- Turns the rotation of a robot gripper's screw into the swing of its two finger levers. Datum: the screw's axis.
- Screw: stainless steel, 8 mm diameter, 1.5 mm pitch, 60° thread (not trapezoidal), greased.
- Two 4 mm steel pins, 26 mm long, cross the part 9 mm each side of the axis, parallel to each other. They are held firmly and push the levers.
- Between the levers' forks there is 16.4 mm along the pins.
- The gripper's two walls lie 16 mm from the axis. Each has a groove 5 mm wide, 2 mm deep and 36.9 mm long, with 1.6 mm corner radii, to guide the part and stop it turning.
- Travel is 22.7 mm. The grooves' ends must stop it 0.1 mm beyond each end.
- Thrust: 1.14 kN at full grip; screw torque about 0.65 N m.
- 1,500 a year.

Under 1.14 kN the thread slides on stainless steel, so the nut is phosphor bronze, which doesn't seize on it. Its 14 mm length gives nine turns of thread and a pressure of about 7 MPa. It also fits the guides: 36.9 − 22.7 − 14 leaves 0.1 mm at each end.

The body is 16 mm thick, 0.4 mm less than the space between the forks. At 25 mm wide it leaves 3 mm of metal between thread and pin holes, and 1.5 mm outside them. The holes are 0.02 mm under size, so the pins press in.

Two fins, 4.94 mm wide, reach 17.8 mm from the axis into the grooves. Each takes about 0.65 / 0.034 = 19 N to stop the nut from turning. Their corners have the grooves' 1.6 mm radius, so they meet the ends squarely.

Body and fins are milled from one piece, then drilled and tapped.

CAD program (build123d, mm):

```python
"""Lead nut."""

from functools import cache
from build123d import *

PILOT_PLAY = 0.06  # off the fins' width
SEAT_GRIP = 0.02  # of a bored or reamed seat
BODY_T = 42
SKIN_T = 5
INSIDE_Z = BODY_T / 2 - SKIN_T
SPINDLE_D = 8
NUT_L, NUT_W, NUT_T, NUT_PIN_Y, NUT_PIN_D = 14, 25, 16, 9, 4
WAY_W = 5
WAY_DEEP = 2
SIDE_PLAY = 0.2
FIN_Z = INSIDE_Z + WAY_DEEP - SIDE_PLAY
ON_FLOOR = (Align.CENTER, Align.CENTER, Align.MIN)
HANGING = (Align.CENTER, Align.CENTER, Align.MAX)


def drill(places, d, depth):
    """Holes in the piece being built: down from each place, or up if depth is negative."""
    with Locations(*places):
        Cylinder(d / 2, abs(depth), align=HANGING if depth > 0 else ON_FLOOR, mode=Mode.SUBTRACT)


ALONG_X = Plane.YZ.location


def nut_fin():
    with BuildSketch() as fin:
        RectangleRounded(NUT_L, WAY_W - PILOT_PLAY, 1.6)
    return fin.sketch


@cache
def make_lead_nut():
    with BuildPart() as piece:
        Box(NUT_L, NUT_W, NUT_T)
        extrude(nut_fin(), amount=FIN_Z, both=True)
        drill([ALONG_X * Pos(0, 0, NUT_L / 2)], SPINDLE_D, NUT_L)
        drill([(0, side * NUT_PIN_Y, NUT_T / 2) for side in (-1, 1)], NUT_PIN_D - SEAT_GRIP, NUT_T)
    return piece.part


result = make_lead_nut()
```
